Three identical pivots are needed in each prosthetic hand: two where a pulling link meets its crank, and one for the latch that releases the thumb.

- Each stands in a 4 mm reamed hole that goes right through 7.3 mm of steel or aluminium. Take the face on the link's side as datum.
- On that side, a plate 2 mm thick with a 5 mm eye swings freely, starting 0.2 mm from the face.
- The next wall stands 3.0 mm from the face.
- The far side is open for at least 1.9 mm; behind the thumb's crank, the fingers' link passes at that distance.
- Worst load: 1,090 N across the pin at the plate, when the motor stalls with one digit blocked.
- The pin must not creep out under alternating load.
- Greased; thirty a year.

Only 3 mm is free beside the crank, so the pin is held at one end and the plate hangs outside. The load acts 1.2 mm from the face: 1,090 N × 1.2 mm bends the 4 mm shank to about 205 MPa, far below what hardened 420 stainless steel carries.

The journal is larger than the shank, at 4.96 mm. That lowers the pressure in the eye to 1,090/(5 × 2) = 109 MPa and gives a shoulder that seats on the crank. It is 2.3 mm long, so the plate keeps 0.1 mm to a flat head 0.5 mm thick. The head clears the wall by 0.2 mm.

The shank is ground 0.016 mm over size and pressed right through. A clip in a 3.2 mm groove behind the far face keeps it there if the press fit loosens. The pin is turned and grooved in one chucking, then hardened and ground on journal and shank.

The model, in FreeCAD:

```python
"""Crank pin."""

import FreeCAD as App
import Part
from FreeCAD import Vector

PIVOT_PLAY = 0.04
PIN_PRESS = 0.016
LEAD_IN = 0.3
LINK_THICK = 2
LINK_GAP = 0.2
LINK_EYE = 5
CRANK_PIN_SHANK, CRANK_PIN_DEPTH, CRANK_PIN_HEAD, CRANK_PIN_END = 4, 7.3, (6.5, 0.5), 0.7  # pressed right through, with a clip behind
CLIP, CLIP_SLOT = (3.2, 7, 0.6), 0.65  # DIN 6799: groove, outside, thickness


def turned(*profile):
    """Revolves a closed profile of (diameter, z) about z."""
    points = [Vector(d / 2, 0, z) for d, z in profile]
    section = Part.Face(Part.makePolygon(points + points[:1]))
    return section.revolve(Vector(0, 0, 0), Vector(0, 0, 1), 360)


def pin_profile(d, z0, z1, edge=LEAD_IN):
    return [(d - 2 * edge, z0), (d, z0 + edge), (d, z1 - edge), (d - 2 * edge, z1)]


def relieved(relief, before, after):
    d, start, end = relief
    return [(before, start), (d, start), (d, end), (after, end)]


def solid(outside):
    """Closes a turned profile on the axis."""
    return [(0, outside[0][1]), *outside, (0, outside[-1][1])]


JOURNAL = LINK_THICK + 1.5 * LINK_GAP
CLIP_GROOVE = CLIP[0], CRANK_PIN_DEPTH, CRANK_PIN_DEPTH + CLIP_SLOT  # diameter, from, to
CRANK_PIN = [
    (CRANK_PIN_HEAD[0], -JOURNAL - CRANK_PIN_HEAD[1]), (CRANK_PIN_HEAD[0], -JOURNAL), (LINK_EYE - PIVOT_PLAY, -JOURNAL), (LINK_EYE - PIVOT_PLAY, 0), (CRANK_PIN_SHANK + PIN_PRESS, 0),
    *relieved(CLIP_GROOVE, CRANK_PIN_SHANK + PIN_PRESS, CRANK_PIN_SHANK + PIN_PRESS), *pin_profile(CRANK_PIN_SHANK + PIN_PRESS, 0, CLIP_GROOVE[2] + CRANK_PIN_END)[2:],
]

pin = turned(*solid(CRANK_PIN))

result = pin
Part.show(result)
```
